A safe with double steel walls is bolted down from inside by an M16 anchor with a 30 mm washer, and the passage through the wall has to carry the anchor's 50 kN when someone tries to tear the safe loose. The skins are 45 mm apart, with concrete poured between them. On the passage's axis the 2 mm inner skin has a 47 mm hole and the 3 mm outer skin a 32 mm hole; both skins are to be joined to the part. Nut and anchor end must lie below the inner skin, under a push-in cap for a 42 mm bore that goes 8 mm deep. Two go into each safe, so 2,000 a year.

Pulled outwards, the anchor's washer loads the part from inside, and the concrete should take most of that load. So I turn a stepped sleeve from S235 bar, which welds to both skins.

A 42 mm recess, 30 mm deep, takes washer, nut, socket and cap. Below it a flat seat 15 mm thick has an 18 mm hole for the anchor. The body is 50 mm across; its wall carries 50,000 / 578 mm² = 87 MPa.

At the inner end a collar, 65 mm across and 8 mm thick, bears on the concrete: 50,000 / 1,355 mm² = 37 MPa, to be proved with the chosen mix. The same collar gives the inner skin a face to weld to.

The length is 45 mm, so the end face touches the outer skin and is welded to it inside the 32 mm hole.

The part in CadQuery (millimetres):

```python
"""Anchor sleeve."""

import cadquery as cq

WALL = 50
SHELL_T = 3
LINER_T = 2
SLEEVE_D = 50
SLEEVE_L = WALL - LINER_T - SHELL_T
COLLAR_D, COLLAR_L = 65, 8  # leads the anchor's 50 kN into the concrete
ANCHOR_D, RECESS_D, RECESS_L = 18, 42, 30  # for an M16 anchor and its washer

result = (
    cq.Workplane("XY")
    .circle(COLLAR_D / 2)
    .extrude(COLLAR_L)
    .union(cq.Workplane("XY").circle(SLEEVE_D / 2).extrude(SLEEVE_L))
    .cut(cq.Workplane("XY").circle(RECESS_D / 2).extrude(RECESS_L))
    .cut(cq.Workplane("XY").circle(ANCHOR_D / 2).extrude(SLEEVE_L))
)
```
